- Upper fixed length of a telescopic screen pole. A thinner tube slides in it and is locked at any height.
- Datum: its foot, 869 mm above the floor. Its mouth should lie 1,700 to 1,750 mm above the floor.
- Foot: a knurled steel joint, 17.05 mm in diameter, is pressed in 35 mm deep. Its 19 mm collar carries the foot.
- The lower length of the pole, on the collar's other side, is an 852 mm tube.
- Mouth: a plastic bush, 16.8 mm in diameter and 11 mm long with a 19 mm flange, snaps in by a 3.8 mm round pip, 7 mm below the mouth and facing the rear.
- Lock: a nylon ring, 17.5 mm across when free, drags along the bore from 150 to 746 mm and is spread against it to hold 60 N.
- Bending at the foot: 5 N m, the pole's lean included.
- Visible, handled daily. 20,000 a year.

The lock works by friction on the inside, so the bore has to be smooth and even along 600 mm. Drawn aluminium tube has that as bought. A bore of 17 mm grips the knurled joint and squeezes the nylon ring by 0.5 mm, which gives the ring its drag.

Outside I choose 19 mm, flush with the collar and the bush's flange, so nothing catches a hand. The 1 mm wall sees 5,000 / 242 = 21 MPa at the foot.

The length is 852 mm. That puts the mouth at 1,721 mm, within its range, and lets one saw setting cut both lengths of the pole.

One 4 mm hole through the rear wall, 7 mm below the mouth, takes the bush's pip. The ends are deburred so they don't shave the ring or the bush, and the tube is anodised.

The model, in CadQuery:

```python
"""Upper tube."""

import cadquery as cq

ROLLER_D = 38
POLE_D = 19
TUBE_WALL = 1
TUBE_L = 852
PIP_HOLE = 4
PIP_Z = 7


def tube(d, wall, length):
    return cq.Workplane("XY").circle(d / 2).circle(d / 2 - wall).extrude(length)


def make_pole_tube():
    return tube(POLE_D, TUBE_WALL, TUBE_L)


piece = make_pole_tube()
start = 0
z = TUBE_L - PIP_Z
d = PIP_HOLE

pip_hole = (
    cq.Workplane("XZ", origin=(0, start, z))
    .circle(d / 2)
    .extrude(-ROLLER_D)
)

result = piece.cut(pip_hole)
```
